A sliding steel bar in a cabinet's wall blocks the drawers with pins that stand out from its face. The bar is 3 mm thick, with 5.1 mm holes countersunk at 90° to 7 mm on the rear, where only a few tenths of a millimetre are free behind it. Measured from the bar's front face, the plastic catch on a drawer starts at 1.5 mm and the floor of its track is at 7 mm; the track is 9 mm wide, and the pin must run along it freely. A pull on a locked drawer puts 200 N across the pin. Each cabinet uses two, which makes 24,000 a year.

This is a small shoulder rivet. Cold heading suits it at 24,000 a year, and the soft heading steel, C10C, lets the tail be set without cracking. It is tumbled and zinc plated before riveting.

The working part is 7 mm across, which leaves 1 mm on each side in the 9 mm track. It is 6 mm long: it overlaps the catch by 4.5 mm and stays 1 mm off the track's floor. A 0.5 mm radius at the tip eases it past edges.

The shank is 5 mm, so a 1 mm shoulder all round seats on the bar and keeps the pin square. With 200 N at the very tip, the shank sees 200 × 6 / 12.3 = 98 MPa, well within this steel. Setting spreads the tail into the countersink as a cone, 7 mm across and flush with the rear face, so the bar still slides.

CAD program (OpenSCAD, mm):

```openscad
// Locking pin. A shoulder rivet, set flush in the bar's countersink.

$fn = 96;

BAR_T = 3;
PIN_D = 7;
PIN_L = 6;
PIN_R = 0.5;
SHANK_D = 5;

eps = 0.01;

module pin() {
    rotate_extrude()
        intersection() {
            // rounds the top rim only: the lower corners lie below the cut
            offset(r = PIN_R) offset(delta = -PIN_R)
                translate([-PIN_D / 2, -PIN_L])
                    square([PIN_D, 2 * PIN_L]);
            square([PIN_D / 2, PIN_L]);
        }
}

module shank() {
    translate([0, 0, -BAR_T])
        cylinder(d = SHANK_D, h = BAR_T + eps);
}

module head() {
    translate([0, 0, -BAR_T])
        cylinder(d1 = PIN_D, d2 = SHANK_D, h = (PIN_D - SHANK_D) / 2);
}

union() {
    pin();
    shank();
    head();
}
```
